In a three-axis positioning stage, two level slides lie crossed and a third stands upright. This part joins the upright slide to the level ones. Take the centre of the upper level platform's top face as datum, with y toward the payload and z up.

- Platform below: 40 × 40 mm, flat, with four M4 threads at x, y = ±6.5 mm, 4.4 mm deep. The screws are tightened from above, before the upright slide goes on.
- Upright slide: its 40 × 40 mm back lies in the plane y = 20 mm, centred at x = 0, z = 20.5 mm. Four M2 screws, ±16 mm from that centre, reach 5 mm past the plane.
- The payload of 22 N hangs at y = 61 mm. A level push of 20 N can act there too, up to z = 27 mm.
- 400 are needed a year, for room air and isopropanol wiping.
- The stage may weigh 1 kg, of which the other parts take 0.83 kg.

A square corner has to carry an overhung load, leave a straight path for a hex key and weigh under 170 g. I mill it from 6061-T6: 27.5 cm³ is 74 g, where steel would be 216 g.

The shape is a wedge, 40 mm wide and 40.5 mm tall, with a pocket open to the top and front. Floor and back wall are 7.7 mm thick. A 6 mm web on each side ties them together against the payload, which tries to open the corner. The upper M2 threads line up with these webs.

The pocket is 28 mm wide, so a key drops straight onto all four M4 screws. Its corners have a 6.2 mm radius, which a 12 mm cutter can follow down the 32.8 mm depth.

The M4 heads are sunk 4.1 mm. That leaves 3.6 mm under each head, and an M4 × 8 screw then fills the platform's 4.4 mm of thread. The worst moment, 22 × 61 + 20 × 27 = 1,882 N mm, puts 145 N on a pair of screws 13 mm apart.

The part in FreeCAD (millimetres):

```python
"""Angle bracket."""

import FreeCAD as App
import Part
from FreeCAD import Vector

PITCH = {2: 0.4, 2.5: 0.45, 3: 0.5, 4: 0.7, 6: 1, 6.35: 25.4 / 80, 9.5: 25.4 / 40}
CLEAR = {2: 2.4, 2.5: 2.9, 4: 4.5}
SINK = {2: (4.4, 2.2), 2.5: (5, 2.7), 4: (7.5, 4.1)}  # counterbores: diameter, depth
EDGE = 0.3
SIDE = 40
HALF = SIDE / 2
STACK_GRID = 32
SOFT_TAP = 6.6
LOAD_GRID = 13
WEDGE_H, WEDGE_TOE, WEDGE_WALL, POCKET_W, POCKET_R = 40.5, 6.5, 7.7, 28, 6.2
RELIEF_W, RELIEF_H = 20.6, 0.5
RELIEF_L, RELIEF_R = 9, 4


def square(side):
    return [(i * side / 2, j * side / 2) for i, j in ((-1, -1), (1, -1), (1, 1), (-1, 1))]


def rounded_box(width, length, height, radius, corner):
    box = Part.makeBox(width, length, height, corner)
    return box.makeFillet(radius, [e for e in box.Edges if e.BoundBox.ZLength > height / 2])


BACK = Vector(0, 1, 0)
UP = Vector(0, 0, 1)


def drill(shape, points, way, d, depth):
    return shape.cut([Part.makeCylinder(d / 2, depth, Vector(*p), -way) for p in points])


def tap_blind(shape, points, way, d, depth):
    shape = drill(shape, points, way, d, depth)
    return drill(shape, points, way, d - PITCH[d], depth + 2 * PITCH[d])


def counterbore(shape, points, d, depth):
    shape = drill(shape, points, UP, CLEAR[d], depth)
    return drill(shape, points, UP, *SINK[d])


WEDGE = [(-HALF, 0), (HALF, 0), (HALF, WEDGE_H), (HALF - WEDGE_TOE, WEDGE_H), (-HALF, WEDGE_TOE)]
WEDGE_TAPS = [(x, HALF, WEDGE_H - HALF + z) for x, z in square(STACK_GRID)]

profile = Part.makePolygon([Vector(-HALF, y, z) for y, z in WEDGE + WEDGE[:1]])
p = Part.Face(profile).extrude(Vector(SIDE, 0, 0))
p = p.makeChamfer(EDGE, [e for e in p.Edges if abs(abs(e.CenterOfMass.x) - HALF) < 1e-4])

pocket_corner = Vector(-POCKET_W / 2, HALF - WEDGE_WALL - 2 * SIDE, WEDGE_WALL)
p = p.cut(rounded_box(POCKET_W, 2 * SIDE, WEDGE_H, POCKET_R, pocket_corner))

for y in (-HALF, HALF):
    relief_corner = Vector(-RELIEF_W / 2, y - RELIEF_L, 0)
    p = p.cut(rounded_box(RELIEF_W, 2 * RELIEF_L, RELIEF_H, RELIEF_R, relief_corner))

p = counterbore(p, [(x, y, WEDGE_WALL) for x, y in square(LOAD_GRID)], 4, WEDGE_WALL)
p = tap_blind(p, WEDGE_TAPS, BACK, 2, SOFT_TAP)

result = p
Part.show(result)
```
